- Carries one end of a thin rail over a drone's top deck. The rear rail also backs the battery's holder.
- Datum: deck surface, midway between two M3 threads that lie 32 mm apart along y. x points outboard.
- Rail: 5 mm rod along x. Its end face is at x 7.5, its axis 32.8 mm above the deck, with an M2.5 thread in the end.
- An identical bracket faces this one at the other end of the rail.
- Load: if the aircraft stands on its tail, the 2 kg battery leans on the rail's middle with 20 N along y, so 10 N reaches each bracket.
- The deck's edge is at x 6; the bracket may overhang it.
- Salt air; 200 a year.

An angle from one piece of sheet joins a horizontal screw face to a vertical one: 1.5 mm 5052-H32, laser cut, folded once at 1.5 mm inside radius, then tumbled and anodised.

The 10 N acts in the plane of the upright, where sheet is stiffest. At 32.8 mm height it makes 0.33 N m, which two deck screws 32 mm apart hold easily. The bracket is 42 mm wide to take both.

The upright's inner face stands at x 7.5, flat on the rail's end. The bend starts at x 6, so it clears the screw heads.

Above its shoulders, 17 mm up, the upright narrows to a tip of 5 mm radius round the rail's screw. The corners carry nothing there. That hole is 2.9 mm, which leaves some play to line up the two ends.

The model, in build123d:

```python
"""Rail bracket."""

from math import hypot
from build123d import *

TUBE_Z = 128
M3_CLEAR = 3.4
M25_CLEAR = 2.9
TOP_T = 1.2
BEND_R = 1.5
DECK_GAP = 30
TOP_Z = TUBE_Z + DECK_GAP / 2
DECK_Z = TOP_Z + TOP_T
CLAMP_XS = (59, 85)
CLAMP_SPAN = 32
RAIL_Z = 177
RAIL_L = 185
BRACKET_T, BRACKET_W, BRACKET_FOOT, BRACKET_SHOULDER, BRACKET_TIP_R = 1.5, 42, 5, 17, 5
BRACKET_X = RAIL_L / 2 - CLAMP_XS[1]
SIGNS = (-1, 1)


def near(shapes, points, reach=0.05):
    """The vertices that lie at the given points of a sketch."""
    return [v for v in shapes if any(hypot(v.X - x, v.Y - y) < reach for x, y in points)]


def bend_section(t, radius=BEND_R):
    """A quarter bend about the origin, in the first quadrant."""
    with BuildSketch() as arc:
        Circle(radius + t)
        Circle(radius, mode=Mode.SUBTRACT)
        Rectangle(radius + t, radius + t, align=(Align.MIN, Align.MIN), mode=Mode.INTERSECT)
    return arc.sketch


def bracket_foot():
    with BuildSketch() as foot:
        with Locations((-BRACKET_FOOT, 0)):
            Rectangle(BRACKET_FOOT + BRACKET_X - BEND_R, BRACKET_W, align=(Align.MIN, Align.CENTER))
        fillet(foot.vertices().group_by(Axis.X)[0], 3)
        with Locations(*[(0, s * CLAMP_SPAN / 2) for s in SIGNS]):
            Circle(M3_CLEAR / 2, mode=Mode.SUBTRACT)
    return foot.sketch


def bracket_upright():
    """The pointed upright, from the end of its bend (y = 0)."""
    start = BRACKET_T + BEND_R
    rail, shoulder = RAIL_Z - DECK_Z - start, BRACKET_SHOULDER - start
    with BuildSketch() as upright:
        Polygon((-BRACKET_W / 2, 0), (BRACKET_W / 2, 0), (BRACKET_W / 2, shoulder), (0, rail + 1.6 * BRACKET_TIP_R), (-BRACKET_W / 2, shoulder), align=None)
        fillet(upright.vertices().sort_by(Axis.Y)[-1], BRACKET_TIP_R)
        fillet(near(upright.vertices(), [(s * BRACKET_W / 2, shoulder) for s in SIGNS]), 12)
        with Locations((0, rail)):
            Circle(M25_CLEAR / 2, mode=Mode.SUBTRACT)
    return upright.sketch


with BuildPart() as bracket:
    extrude(bracket_foot(), BRACKET_T)
    with BuildSketch(Plane((BRACKET_X - BEND_R, 0, BRACKET_T + BEND_R), x_dir=(1, 0, 0), z_dir=(0, 1, 0))):
        add(bend_section(BRACKET_T))
    extrude(amount=BRACKET_W / 2, both=True)
    with BuildSketch(Plane((BRACKET_X, 0, BRACKET_T + BEND_R), x_dir=(0, 1, 0), z_dir=(1, 0, 0))):
        add(bracket_upright())
    extrude(amount=BRACKET_T)

result = bracket.part
```
